Design the rotating platform of a classroom robot arm, 3,000 a year. A servo below turns it through a two-armed horn that lies on its top: the hub, 7 mm across, passes down through the centre, and 2.2 mm screws come up from below at x = ±14.5 mm. Two uprights of 3 mm sheet stand on it with their inner faces 42 mm apart, at y = ±21. Each has two tabs, 5 mm wide and 3 mm long, at x = ±7, and is pulled down by an M3 screw midway between them, whose 5.6 mm head is underneath. Fixed rests below support the platform between 27 and 30 mm from the axis. Two servo leads with plugs of 7.8 × 2.54 mm must pass down between hub and uprights. The drive stalls at 0.18 N m, and the arm tips the platform with 0.083 N m.

The rests set the diameter. The upright screws' heads reach 25.3 mm from the axis and pass inside the rests at 27, and a 70 mm disc covers the rests' outer faces at 30 with 5 mm to spare. A plain disc offers them the same rim at every heading.

It is laser-cut from 3 mm plywood, so the uprights' tabs end flush underneath. The hub hole is 7.1 mm and centres the disc on the horn. The two horn screws, 29 mm apart, see about 6 N each at stall.

The lead holes are 10 mm across at y = ±13.5, enough for the plug's 8.2 mm diagonal. They leave 5 mm of wood to the hub hole and 2.4 mm to the upright's screw hole, which is the thinnest web. Tab slots are 5.25 × 3.25 mm, so the uprights push in by hand.

The model, in FreeCAD:

```python
"""Turntable."""

import FreeCAD as App
import Part
from FreeCAD import Vector

PLY = 3
M3_HOLE = 3.2
TAPPER_HOLE = 2.3
TAB_PLAY = 0.25
HORN_HUB = 7
HUB_HOLE = HORN_HUB + 0.1  # the hub centres the disc, and the two horn screws take the torque
HORN_SCREWS = (9.5, 14.5)
DISC_D = 70
DISC_WAY_D, DISC_WAY_Y = 10, 13.5
FORK = 42  # between the uprights
UPRIGHT_TAB, UPRIGHT_TAB_X = 5, 7

disc = Part.makeCylinder(DISC_D / 2, PLY)

tab_y = (FORK + PLY) / 2
slot_l, slot_w = UPRIGHT_TAB + TAB_PLAY, PLY + TAB_PLAY

cuts = [Part.makeCylinder(HUB_HOLE / 2, PLY)]
for side in (-1, 1):
    cuts.append(Part.makeCylinder(TAPPER_HOLE / 2, PLY, Vector(side * HORN_SCREWS[1], 0, 0)))
    cuts.append(Part.makeCylinder(DISC_WAY_D / 2, PLY, Vector(0, side * DISC_WAY_Y, 0)))
    cuts.append(Part.makeCylinder(M3_HOLE / 2, PLY, Vector(0, side * tab_y, 0)))
    for x in (-UPRIGHT_TAB_X, UPRIGHT_TAB_X):
        corner = Vector(x - slot_l / 2, side * tab_y - slot_w / 2, 0)
        cuts.append(Part.makeBox(slot_l, slot_w, PLY, corner))

result = disc.cut(cuts)
Part.show(result)
```
